Above the deck of an outdoor vehicle, a bar joins the tops of two uprights and carries the warning lights. The uprights are 30 mm square and stand 570 mm apart between centres. Corner angles with M6 screws join them to the bar from below. Two lights of about 0.3 kg each, with their mounts, hang on its rear face, 271 mm either side of the middle, on pairs of M6 screws 24 mm apart. A flat antenna sits on the front with M6 screws 82 mm apart. Crews will shift or add items later without drilling. A 3 mm cable should run along the bar, out of harm's way. The vehicle may be 650 mm wide at this height. It stands in rain and sun. We make 20 vehicles a year.

Every neighbour uses M6 screws, on three different faces, and some will move later. Drilled tube would fix their places for good. A slotted aluminium profile takes a nut anywhere along each face, so I saw the bar from 30 × 30 mm profile with four 8 mm slots.

The size matches the uprights, so the corner angles sit flush and no edge stands out. At 600 mm the ends line up with the uprights' outer faces: 570 mm between centres plus half a profile on each side. That also leaves 29 mm of bar beyond each light's centre, enough for both its screws.

The loads are small, about 3 N a light at rest, so the uprights' own section is ample. Its slots are 9 mm deep, and the 3 mm cable lies inside one of them.

The only operations are a square cut at each end and black anodising. There are no holes to drill; the 6.8 mm bore down the middle is part of the profile and takes push-in end caps.

The part in FreeCAD (millimetres):

```python
"""Crossbar, drawn on end: its length runs along z, with the origin at its middle."""

import FreeCAD as App
import Part
from FreeCAD import Vector

DECK_W = 600
PROFILE, SLOT_W, SLOT_LIP, SLOT_ROOM, SLOT_DEPTH, PROFILE_BORE = 30, 8.2, 2.1, 16.5, 9, 6.8


def corners(length, width):
    return [(a * length / 2, b * width / 2) for a in (-1, 1) for b in (-1, 1)]


def outline(points, z):
    """A flat face through corners (u, v), at height z."""
    return Part.Face(Part.makePolygon([Vector(u, v, z) for u, v in points + points[:1]]))


def both_ends(half):
    """A line from its left half (negative u), mirrored about the middle."""
    return half + [(-u, v) for u, v in half[::-1]]


def profile_bar(length):
    """30 x 30 profile with four 8 mm T-slots."""
    half, floor = PROFILE / 2, PROFILE / 2 - SLOT_DEPTH
    bottom = -length / 2
    slot = outline(both_ends([(-SLOT_W / 2, half + 1), (-SLOT_W / 2, half - SLOT_LIP), (-SLOT_ROOM / 2, half - SLOT_LIP), (-SLOT_ROOM / 2, SLOT_ROOM / 2 + 2), (2 - floor, floor)]), bottom)
    slot = slot.extrude(Vector(0, 0, length))

    bar = Part.makeBox(PROFILE, PROFILE, length, Vector(-half, -half, bottom))
    for i in range(4):
        bar = bar.cut(slot.rotated(Vector(0, 0, 0), Vector(0, 0, 1), 90 * i))

    def long_edges():
        return [(e, e.CenterOfMass) for e in bar.Edges if e.BoundBox.ZLength > length / 2]

    bar = bar.makeFillet(2, [e for e, c in long_edges() if abs(c.x * c.y) > (half - 1) ** 2])
    bar = bar.makeFillet(0.5, [e for e, c in long_edges() if min(abs(c.x), abs(c.y)) < half - 3])

    bar = bar.cut(Part.makeCylinder(PROFILE_BORE / 2, length, Vector(0, 0, bottom)))
    for x, y in corners(PROFILE - 7, PROFILE - 7):
        bar = bar.cut(Part.makeCylinder(1.7, length, Vector(x, y, bottom)))
    return bar


length = DECK_W

result = profile_bar(length)
Part.show(result)
```
